- Holds a touch screen behind the control cabinet of a warehouse truck.
- Datum: the middle of the screen's back. X towards the cabinet, Y out through the screen's face, Z up (mm).
- Screen: 210 wide, 320 high, 48 deep, 2.6 kg. M5 threads in its back at X ±35, Z ±75. Its loudspeaker is in the middle of the back and must be heard.
- Cabinet: flat sheet at X 115, with M5 threads at Y 35, Z -130, 0 and 130.
- Someone may lean on the far edge with 200 N.
- The screen must come off without opening the cabinet.
- Indoors; 200 needed each year.

One folded sheet does it: a back panel for the screen, a flange for the cabinet, and a lip along the free edge that stiffens it and shields the screen's side.

The panel is 230 wide and 375 high, which leaves 7 beside the screen and 27.5 above and below. The flange is 55 deep and takes three M5 screws. They go in first; the screen then covers them and is held by four screws from behind, so it comes off alone.

A lean of 200 N at the far edge bends the sheet at the flange with 46 N·m. Over 375 of 3 mm sheet that is 82 N/mm², which soft DC01 bears. It is laser-cut and folded, and the 19 holes of 7 mm for the loudspeaker cost only cutting time.

The part in build123d (millimetres):

```python
"""Screen bracket. The origin is on the panel's rear face, 3 behind the screen's back, so each Y here is the brief's plus 3."""

import math
from build123d import *

SIDES = (-1, 1)
CLEARANCE = {3: 3.4, 4: 4.5, 5: 5.5, 6: 6.6, 8: 9, 10: 11, 12: 13.5, 16: 17.5}
SCREEN_L = 230
SCREEN_H = 375
SCREEN_T = 3
SCREEN_FLANGE_HOLES = [(38, z) for z in (-130, 0, 130)]
SCREEN_HOLES = [(i * 35, j * 75) for i in SIDES for j in SIDES]
FORE = (1, 0, 0)
HANGING = (Align.CENTER, Align.CENTER, Align.MAX)


def polar(radius, angle, about=(0, 0)):
    return about[0] + radius * math.cos(math.radians(angle)), about[1] + radius * math.sin(math.radians(angle))


def circle_of(diameter, count, first=0, about=(0, 0)):
    return [polar(diameter / 2, first + 360 * k / count, about) for k in range(count)]


def facing(point, way, x_dir=None):
    """A place at the point whose z axis points that way."""
    return Plane(origin=point, z_dir=way, x_dir=x_dir).location


def outboard(x, y, z, side):
    """A place on a side face: z points outward, y up."""
    return facing((x, side * y, z), (0, side, 0), (-side, 0, 0))


def rounded_run(corners, closed):
    """Lines through corners (u, v), with a tangent arc at each corner (u, v, radius)."""
    spots, stops = [Vector(*c[:2]) for c in corners], []
    for k, corner in enumerate(corners):
        here = spots[k]
        if len(corner) == 2:
            stops.append([here])
            continue
        back, on = (spots[k - 1] - here).normalized(), (spots[(k + 1) % len(spots)] - here).normalized()
        half, radius = math.radians(back.get_angle(on)) / 2, corner[2]
        leg = radius / math.tan(half)
        stops.append([here + back * leg, here + (back + on).normalized() * (radius / math.sin(half) - radius), here + on * leg])
    edges = []
    for stop, after in zip(stops, stops[1:] + ([stops[0]] if closed else [None])):
        if len(stop) == 3:
            edges.append(Edge.make_three_point_arc(*stop))
        if after and (after[0] - stop[-1]).length > 1e-6:
            edges.append(Edge.make_line(stop[-1], after[0]))
    return Wire(edges)


def outline(*corners):
    """The face inside corners (u, v) or (u, v, radius)."""
    area = sum(a[0] * b[1] - b[0] * a[1] for a, b in zip(corners, corners[1:] + corners[:1]))
    return Face(rounded_run(corners if area > 0 else corners[::-1], True))


def strip(corners, t, radius=None):
    """The section of a folded sheet: one face runs through the corners, the metal lies to its left. A corner's third number is its inside radius."""
    spots = [Vector(*c[:2]) for c in corners]
    ways = [(b - a).normalized() for a, b in zip(spots, spots[1:])]
    near, far = [], []
    for k, corner in enumerate(corners):
        before, after = ways[max(k - 1, 0)], ways[min(k, len(ways) - 1)]
        other = spots[k] + Vector(-before.Y - after.Y, before.X + after.X) * (t / (1 + before.dot(after)))
        inside, turn = corner[2] if len(corner) > 2 else radius, before.cross(after).Z
        bend = 0 < k < len(ways)
        near.append((*corner[:2], inside + t * (turn > 0)) if bend else corner)
        far.append((other.X, other.Y, inside + t * (turn < 0)) if bend else (other.X, other.Y))
    return outline(*near, *far[::-1])


def drilled(d, depth, places):
    with Locations(*places):
        Cylinder(d / 2, depth, align=HANGING, mode=Mode.SUBTRACT)


half = SCREEN_L / 2
with BuildPart() as bracket:
    extrude(strip([(-half, 24), (-half, 0), (half, 0), (half, 55)], SCREEN_T, 3), SCREEN_H / 2, both=True)
    drilled(CLEARANCE[5], SCREEN_T, [outboard(x, 0, z, -1) for x, z in SCREEN_HOLES])
    drilled(CLEARANCE[5], SCREEN_T, [facing((half, *p), FORE) for p in SCREEN_FLANGE_HOLES])
    drilled(7, SCREEN_T, [outboard(x, 0, z, -1) for x, z in [(0, 0)] + circle_of(28, 6) + circle_of(56, 12)])  # the screen's loudspeaker

result = bracket.part
```
